A hydraulic cylinder with a 160 mm bore, working at 32 MPa, is held at its end by a pin through two lugs on a drilling rig. The lugs have 100 mm bores, each 55 mm long, and measure 194 mm over their outer faces; the cylinder's eye is 82 mm wide, sits midway with 1 mm on either side, and swings slowly on grease in the open. The pin must go in from one side and stay in, and 240 are needed a year.

The cylinder can push π/4 x 160² x 32 = 643 kN. Taken between the middles of the two lug bores, the pin bends with 15.8 kN m. At 99.7 mm diameter that gives 162 MPa, and the shear is 41 MPa. A 60 mm pin would see about 750 MPa, above the 650 MPa at which quenched and tempered 42CrMo4 of that size yields.

So the pin is 42CrMo4, turned, induction-hardened and ground, with 0.3 mm of play in the bores. A 120 mm head, 15 mm thick, stops it at one lug. The far end has a blind M20 thread for a bolted cap.

The shank is 194.5 mm long, half a millimetre more than the lugs. The cap therefore clamps against the pin and leaves the lugs free. A 3 mm chamfer at that end helps it through the three bores.

The model, in CadQuery:

```python
"""Ram pin."""

import cadquery as cq

LUG = 40
PIN = 100
PLAY = 0.3
CHEEK_IN = 340
FORK_IN = 494
FORK_OUT = FORK_IN + LUG


def tap_sizes(d):
    """Tap drill, thread depth and drilled depth of a blind thread."""
    return {12: (10.2, 20, 28), 20: (17.5, 44, 54), 24: (21, 42, 54)}[d]


PIN_HEAD = 15
PIN_RIM = 20
LEAD_IN = 3
END_FLOAT = 0.5


def pin(d, grip, head=PIN_HEAD):
    """The head bears on z = 0; the far end is tapped for the cap's bolt."""
    length = grip + END_FLOAT
    core, thread, deep = tap_sizes(20)
    return (
        cq.Workplane("XY")
        .circle((d - PLAY) / 2)
        .extrude(-length)
        .faces("<Z")
        .chamfer(LEAD_IN)
        .faces(">Z")
        .workplane()
        .circle((d + PIN_RIM) / 2)
        .extrude(head)
        .faces(">Z")
        .chamfer(LEAD_IN)
        .faces("<Z")
        .workplane()
        .cboreHole(core, 20, thread, deep)
    )


result = pin(PIN, FORK_OUT - CHEEK_IN)
```
